- Purpose: stiffen a survey aircraft's payload tray, with one of these along each side of the camera's opening.
- The tray is 3 mm plywood and spans 242 mm between two frames. Its opening, 90 mm across, is centred 92 mm from the rear frame, where the tray is 171 mm wide.
- The camera's view through the opening must stay free.
- Load: 224 N down at the opening's centre, shared by the pair.
- Room under the tray: 25 mm deep over the rear 142 mm, then shrinking evenly to 14 mm at the front frame, as the belly rises.
- Inside the hull, dry.
- 80 a year.

At the opening the tray has only 81 mm of width left. The load's moment there is 224 × 92 × 150 / 242 = 12.8 N m, which would stress the bare tray to 105 MPa. It needs depth, and the only room is below.

A strip of 3 mm plywood on edge gives that depth for little weight, and is bonded along the tray's underside. At 20 mm deep its section modulus is 200 mm³. Half the moment then makes 32 MPa, even without the tray's help.

The rail runs the full 242 mm. Over the last 100 mm it tapers to 12 mm, which clears the rising belly while the moment falls to zero. A plain laser-cut outline is all it takes.

The part in FreeCAD (millimetres):

```python
"""Payload rail. Stiffens the tray from below, and tapers where the belly rises.

X points forward, and the rear frame's front face is at x = 258; z = 0 is the tray's underside."""

import FreeCAD as App
import Part
from FreeCAD import Vector

PLY = 3
BATTERY_FRAME_X = 500
MID_FRAME_X = 255
PAYLOAD_RAIL_H = 20

x0, x1 = MID_FRAME_X + PLY, BATTERY_FRAME_X
y = PLY / 2
outline = Part.makePolygon([
    Vector(x0, y, 0),
    Vector(x0, y, -PAYLOAD_RAIL_H),
    Vector(x1 - 100, y, -PAYLOAD_RAIL_H),
    Vector(x1, y, 8 - PAYLOAD_RAIL_H),
    Vector(x1, y, 0),
    Vector(x0, y, 0),
])
rail = Part.Face(outline).extrude(Vector(0, -PLY, 0))

result = rail
Part.show(result)
```
